A robot's column must turn 186.5° each way before it is stopped, by a single pin on the base. So we want a lever between the two that gives way to the pin at first, and stops the column only 6.5° past half a turn, in either direction.

Datum: the column's turning axis, with x toward the lever's pivot. The pivot is a shoulder screw under the column at x = 360 mm, its shoulder 16 mm in diameter and 25.2 mm long. The base's pin is 40 mm thick, stands 252 mm from the axis and ends 5 mm below the column's underside. Two buffer rings, 56 mm across and 25 mm high, hang from the column at x = 291, y = ±84 mm. The column's reducer has a flange 440 mm across round the axis, at the lever's height. The lever should lie against one of them when it has swung 30°.

The pin pushes with up to 34 kN. Dust and splashed water reach it. 400 pieces a year.

The lever works best as a strut between pin and buffer, with the pivot only holding it in place. At 30° of swing the pin bears 109 mm from the pivot and the buffer 102 mm. The 34 kN therefore passes almost straight through, and the screw feels only 34 × 7.3/102 = 2.4 kN.

That lets the finger be slim: 20 mm wide and 25 mm thick. The bending between the two contacts is 34 kN × 7.3 mm = 248 N m, or 150 MPa. The thickness matches the buffer's height and leaves 0.2 mm of play on the shoulder. The width sets where the finger lies between pin and ring at 30°.

The finger's round end has its centre 126 mm out, so the pin can't slip past. Its tip, 136 mm out, still clears the reducer's flange by 360 − 136 − 220 = 4 mm. The eye is 34 mm across round the 16 mm bore, blended into the finger with 8 mm radii. It is milled from 42CrMo4 plate, tumbled, blackened and oiled. Blackening alone would rust in splashed water, so the bore is greased as well, and oil and grease must be renewed in service.

CAD program (build123d, mm):

```python
"""Trailing stop. The origin lies on the pivot's axis, in the face toward the column; x points away from the column's axis, and z down."""

import math
from collections import namedtuple
from build123d import *

Seat = namedtuple("Seat", "plane d bores cord", defaults=[(), 0])
Groove = namedtuple("Groove", "plane d cord")
PX = (1, 0, 0)
PY = (0, 1, 0)
PZ = (0, 0, 1)


def facing(normal, x=0, y=0, z=0):
    return Plane((x, y, z), PY if normal[0] else PX, normal)


STOCK = 3  # for cast parts only; this lever is milled from plate
LEAD_IN = 0.5
GLAND = {1.5: (2, 1.15), 2: (2.7, 1.55), 3: (4, 2.3), 4: (5, 3.1)}  # width and depth of the groove that squeezes each cord by 23%
TRAIL_FINGER = 126
TRAIL_WIDE = 20
TRAIL_THICK = 25
TRAIL_PIN = 16


def turn(profile, plane=Plane.XY, mode=Mode.ADD, blend=0):
    """Revolves points (diameter, height) about the plane's normal; blend rounds the corners between the two end faces."""
    with BuildSketch(Plane(plane.origin, plane.x_dir, -plane.y_dir)) as half:
        with BuildLine():
            Polyline(*[(d / 2, z) for d, z in profile], close=True)
        make_face()
        if blend:
            fillet([v for v in half.vertices() if any(math.dist((v.X, v.Y), (d / 2, z)) < 0.01 for d, z in profile[2:-2])], blend)
    return revolve(half.sketch.faces(), Axis(plane.origin, plane.z_dir), mode=mode)


def machine(*seats):
    for seat in seats:
        shape, level = [(0, 2 * STOCK), (seat.d, 2 * STOCK), (seat.d, 0)] if seat.d else [(0, 0)], 0
        if seat.cord:
            d, deep = recess(seat)
            shape, level = shape + [(d, 0), (d, -deep)], -deep
        for k, (d, deep) in enumerate(seat.bores):
            shape += [(d, level)] if k else [(d + 2 * LEAD_IN, level), (d, level - LEAD_IN)]
            shape, level = shape + [(d, -deep)], -deep
        turn([*shape, (0, level)], seat.plane, Mode.SUBTRACT)


def mouth(seat):
    return Groove(seat.plane, round(seat.bores[0][0]), seat.cord)


def recess(seat):
    """Diameter and depth of the step that takes a seat's O-ring."""
    wide, deep = GLAND[seat.cord]
    return mouth(seat).d + 2 * wide, deep


def trailing_stop_outline():
    with BuildSketch() as outline:
        SlotCenterPoint((-TRAIL_FINGER / 2, 0), (0, 0), TRAIL_WIDE)
        Circle(TRAIL_PIN + 1)
        fillet(outline.vertices().filter_by(lambda v: abs(v.X) < TRAIL_PIN), 8)
    return outline.sketch.face()


with BuildPart() as lever:
    extrude(trailing_stop_outline(), TRAIL_THICK, dir=PZ)
    machine(Seat(facing(PZ, z=TRAIL_THICK), 0, ((TRAIL_PIN, TRAIL_THICK + 1),)))

result = lever.part
```
